Users lift a centrifuge's thin rotor lid by this knob, which also has to catch on a post in the rotor's centre. Heights are from the lid's upper face.

- Rotor lid: 0.6 mm stainless sheet with a 12.05 mm central hole.
- Post: 4 mm across, ending in a 5.6 mm ball with its centre at -5.6 mm. A 4 x 2 mm EPDM O-ring must snap over the ball and rest 1.8 mm below its centre.
- The nut under the post reaches up to -10.6 mm.
- The machine's main lid has its ceiling at 10.4 mm. It must not be able to shut while the ring still sits on top of the ball.
- Snapping on or off takes about 20 N, by two fingers.
- It spins at 13,400 rpm and is autoclaved at 121 °C.
- Yearly quantity: 20,000.

The knob has to be a handle, a socket for the ball and a gauge for the main lid. All three are round, so it is turned from bar. 304 stainless stands the autoclave and can be laser-welded to the stainless rotor lid.

A 12 mm spigot centres it in the lid's hole, and a 14 mm shoulder rests on the sheet. Above, it flares to 18 mm, which gives fingertips an edge to pull on.

The 6 mm bore clears the ball by 0.2 mm all round. The O-ring lies in a groove 9 mm across and 2.3 mm high, where it can spread and flatten as the ball passes. A 1.2 mm lip below keeps it in.

The top stands 8.9 mm above the lid, 1.5 mm under the ceiling. A ring still sitting on the ball holds everything about 4 mm higher, so the knob then meets the ceiling and stops the main lid, but only against a light push. About 20 N on the knob forces the ring down, and a hand on the main lid easily gives that. The main lid can then shut with the ring only at the ball's middle, the rotor lid 1.5 mm too high and the knob rubbing on the ceiling.

So the knob as drawn warns, but misses the need when the main lid is forced. A taller knob is no cure, as it would have to press the ring almost home and so lose the gap that it needs to spin. The main lid's designer is asked for a label of 60 x 12 mm on the flat rim of its underside, which faces the user while it stands open: press the knob until it clicks, and never force the main lid. The label only makes the mistake rarer, and the need stays missed: what two fingers can press home, the main lid can press too. To meet it, the O-ring must give way to a catch that a push can't close, such as a thread, and the brief would have to give up the 20 N snap. No shape of this knob gives both, so the lead engineer has to choose before any are made: keep the snap and accept that a forced main lid can shut on a loose rotor lid, or give up the snap for a thread on knob and post. The model below follows the brief as it stands, with the O-ring's groove.

The model, in build123d:

```python
"""Knob. z = 0 is its underside, 9.6 mm below the rotor lid's upper face.

FLOOR_Z, LIP_Z, CAP_Z, RING_Z and KNOB_Z are heights above the bench; BALL_Z is above FLOOR_Z.
"""

from build123d import *

FLOOR_Z = 77
LIP_Z = 92
LIP_H = 2.2
CAP_Z = LIP_Z - LIP_H
BALL_Z = 18
CAP_T = 0.6
CAP_RISE = 10.2
RING, RING_GROOVE, RING_LIP, RING_DROP = (4, 2), (9, 2.3), 1.2, 1.8  # the catch ring stays stretched under the ball, and pulls the rotor lid down
RING_Z = FLOOR_Z + BALL_Z - RING_DROP
KNOB_Z = RING_Z - RING[1] / 2 - RING_LIP
KNOB_STEM = CAP_Z + CAP_RISE + CAP_T - KNOB_Z
KNOB, KNOB_BORE = [(5.5, 0), (6, 0.5), (6, KNOB_STEM), (7, KNOB_STEM), (7, 13), (9, 16), (9, 17.5), (8, 18.5)], (6, 6.5)
UP = (Align.CENTER, Align.CENTER, Align.MIN)
DOWNWARD = Rot(180, 0, 0)


def turned(points):
    """A half section of (radius, z) points, revolved about z."""
    with BuildPart() as part:
        with BuildSketch(Plane.XZ):
            Polygon(*points, align=None)
        revolve(axis=Axis.Z)
    return part.part


def drilled(d, depth):
    """The room that a twist drill leaves under z = 0."""
    return turned([(0, 0), (0, -depth - 0.3 * d), (d / 2, -depth), (d / 2, 0)])


with BuildPart() as knob:
    add(turned([(0, 0), *KNOB, (0, KNOB[-1][1])]))
    add(DOWNWARD * drilled(*KNOB_BORE), mode=Mode.SUBTRACT)
    with Locations((0, 0, RING_LIP)):
        Cylinder(RING_GROOVE[0] / 2, RING_GROOVE[1], align=UP, mode=Mode.SUBTRACT)

result = knob.part
```
